- Datum: a servo motor's shaft axis and the rear face of its encoder base; z rearward; x right, y up, seen from the drive end.
- The part closes the encoder and holds its cable receptacle.
- Base, 82 mm across flats: spigot 71, 4.5 long, with O-ring; M4 threads at (−25, 36) and quarter turns; 3 mm pin at (−11, 37.6), standing out 6. Its own screw heads, 7 across and 4.9 high, stand at (−35, 28) and quarter turns.
- Inside: a board 64 across, and wires that loop back to z 27.5.
- Receptacle: faces up, centre at z 18.6; flange 23.8 square on a 0.8 mm seal; M3 screws on an 18.2 square; body 15 across, 8 deep; solder cups 12 deep.
- Length at most 50 mm.
- Coolant splash, IP67, about 105 °C inside.
- Yearly need: 20,000.

A closed cup with a side pad and a flange suits die casting in A380. Only the joint face, socket, pad and holes are machined.

The wire loop sets the depth: the floor starts at z 28, 0.5 mm behind it, and with a 2.5 mm end the cover is 30.5 long. The 77 mm cup has a wall of about 3.5 mm. Its 7 mm flange is notched round the base's screw heads, so the cover sits flat over them.

The receptacle sits on a flat milled 40 mm above the axis, over a 16 mm bore. Its screw holes, with their drill points, end 32.7 mm above the axis, while the cup's inside lies near 33.7 there. At least the two nearer the joint would break through and leak, so two ribs inside thicken the wall round them.

The socket's mouth has a 30 degree lead-in for the O-ring. A 3.1 mm hole takes the base's pin; in any other position the cover stops on it, 6 mm short.

CAD program (CadQuery, mm):

```python
"""Encoder cover. X and Y are the brief's, but Z runs the other way, toward the drive end, and starts at the motor's mounting face:
the rear face of the encoder base, the brief's z 0, is at Z = -110."""

import math
import cadquery as cq

BASE_REAR = -110
COVER_LIP = -117
COVER_END = -140.5
SOCKET_L = 5
SLIP = 0.1
LEAD_IN = 0.5
CORE_DRAFT, STOCK = 3, 0.5  # die castings: on cores; left for machining
CLEAR = {3: 3.4, 4: 4.5, 6: 6.6}
PITCH = {3: 0.5, 4: 0.7, 6: 1, 8: 1.25}
BASE_DOWEL_D = 3
OCTAGON, OCTAGON_CUT = 82, 13
BASE_SCREW, COVER_SCREW, COVER_NOTCH_W = (-35, 28), (-25, 36), 9.5
CUP_D, CUP_BORE, CUP_WALL, CUP_R, CUP_BLEND, PAD_BLEND = 77, 71, 2.5, 3, 1, 4
COVER_DOWEL = (-11, 37.6)
COVER_DOWEL_OUT = 6
COVER_RIB, COVER_RIB_D = (8.5, 35), 7.5  # they pass the encoder board at any angle
SIGNAL_Z = -128.6
PAD_W = 25
PAD_Y = 40
SIGNAL_FLANGE = 23.8
SIGNAL_HOLES = 18.2
PAD_THREAD = 5.8
PAD_BORE = 16
PAD_BORE_DEPTH = 12


def tan(degrees):
    return math.tan(math.radians(degrees))


def pinwheel(point):
    """Four places, a quarter turn apart."""
    x, y = point
    return [(x, y), (y, -x), (-x, -y), (-y, x)]


def square_pattern(pitch):
    return pinwheel((-pitch / 2, pitch / 2))


def level(z):
    return cq.Workplane("XY", origin=(0, 0, z))


def turned_body(profile):
    """A half section [(radius, z), ...] revolved about Z."""
    return cq.Workplane("XZ").polyline(profile).close().revolve(360, (0, 0, 0), (0, 1, 0))


def pin(d, start, end, draft=CORE_DRAFT):
    """A boss or a core pin: d across at start, tapering toward end."""
    return turned_body([(0, start), (d / 2, start), (d / 2 - abs(end - start) * tan(draft), end), (0, end)])


def drilled(d, start, end):
    """A blind hole from start to end, with the drill's point."""
    return turned_body([(0, start), (d / 2, start), (d / 2, end), (0, end + math.copysign(d / 2 * tan(31), end - start))])


def tapped(size, start, end):
    """A thread from start to end, in a hole drilled 1.5 pitches deeper."""
    way, core = math.copysign(1, end - start), (size - PITCH[size]) / 2
    floor = end + way * 1.5 * PITCH[size]
    return turned_body([(0, start), (size / 2, start), (size / 2, end), (core, end), (core, floor), (0, floor + way * core * tan(31))])


def socket_profile(d, face, way, depth=SOCKET_L):
    """From a socket's mouth to its floor, with 30 degrees of lead-in for the O-ring."""
    return [(d / 2 + LEAD_IN, face), (d / 2, face + way * LEAD_IN / tan(30)), (d / 2, face + way * depth)]


def top_plane(y, z, x=0):
    """A level face at height y: its Z up, its X along the shaft, its origin at station z."""
    return cq.Workplane(cq.Plane(origin=(x, y, z), xDir=(0, 0, 1), normal=(0, 1, 0)))


def cover_cup():
    """With the pad for the receptacle, whose flanks blend into it."""
    top = PAD_Y + STOCK + 0.4
    radius, flank = CUP_D / 2, (PAD_W + 1) / 2
    blend_x = flank + PAD_BLEND
    blend_y = math.sqrt((radius + PAD_BLEND) ** 2 - blend_x**2)
    share = radius / (radius + PAD_BLEND)
    touch_x, touch_y = blend_x * share, blend_y * share
    return (
        level(COVER_LIP)
        .moveTo(-flank, top)
        .lineTo(flank, top)
        .lineTo(flank, blend_y)
        .tangentArcPoint((touch_x, touch_y), relative=False)
        .threePointArc((0, -radius), (-touch_x, touch_y))
        .tangentArcPoint((-flank, blend_y), relative=False)
        .close()
        .extrude(COVER_END - COVER_LIP, taper=1.5)
        .faces("<Z")
        .edges("not >Y")
        .fillet(CUP_R)
    )


face, bore, floor = BASE_REAR + STOCK, CUP_BORE / 2 - STOCK, COVER_END + CUP_WALL
pad = top_plane(PAD_Y, SIGNAL_Z)

# octagonal lip, with slots round the base's screws, open toward the nearest flat
octagon = cq.Sketch().rect(OCTAGON, OCTAGON).vertices().chamfer(OCTAGON_CUT).reset().vertices().fillet(2)
cover = level(face).placeSketch(octagon).extrude(COVER_LIP - face, taper=1.5)
notch = (
    level(COVER_LIP)
    .center(BASE_SCREW[0] - COVER_NOTCH_W / 2, BASE_SCREW[1])
    .slot2D(2 * COVER_NOTCH_W, COVER_NOTCH_W)
    .extrude(face - COVER_LIP, taper=CORE_DRAFT)
)
for angle in (0, 90, 180, 270):
    cover = cover.cut(notch.rotate((0, 0, 0), (0, 0, 1), angle))

# cup, with the pad's face milled flat
cover = cover.union(cover_cup()).cut(pad.rect(SIGNAL_FLANGE + 0.6, OCTAGON).extrude(5))
cover = (
    cover.edges("%CIRCLE")
    .filter(lambda e: abs(e.Center().z - COVER_LIP) < 0.01 and abs(e.radius() - CUP_D / 2) < 0.01)
    .fillet(CUP_BLEND)
)
cavity = turned_body([(0, face), (bore + 0.2, face), (bore - 0.6, floor), (0, floor)]).faces("<Z").edges().fillet(1.5)
cover = cover.cut(cavity)

# ribs that take the receptacle's screws
rib = pin(COVER_RIB_D, floor - 1, BASE_REAR - SOCKET_L - 1, 1.5)
for x in (COVER_RIB[0], -COVER_RIB[0]):
    cover = cover.union(rib.translate((x, COVER_RIB[1], 0)))

# mounting face, socket, screws and dowel
cover = cover.cut(level(BASE_REAR).rect(2 * OCTAGON, 2 * OCTAGON).extrude(2 * STOCK))
cover = cover.cut(turned_body([(0, BASE_REAR), *socket_profile(CUP_BORE, BASE_REAR, -1), (0, BASE_REAR - SOCKET_L)]))
cover = cover.cut(level(BASE_REAR).pushPoints(pinwheel(COVER_SCREW)).circle(CLEAR[4] / 2).extrude(COVER_LIP - BASE_REAR))
dowel_hole = drilled(BASE_DOWEL_D + SLIP, BASE_REAR, BASE_REAR - COVER_DOWEL_OUT - LEAD_IN)
cover = cover.cut(dowel_hole.translate((*COVER_DOWEL, 0)))

# receptacle
cover = cover.cut(top_plane(PAD_Y, SIGNAL_Z).circle(PAD_BORE / 2).extrude(-PAD_BORE_DEPTH))
thread = tapped(3, 0, -PAD_THREAD).val()
cover = cover.cut(
    top_plane(PAD_Y, SIGNAL_Z)
    .pushPoints(square_pattern(SIGNAL_HOLES))
    .eachpoint(lambda loc: thread.moved(loc), True)
)

result = cover
```
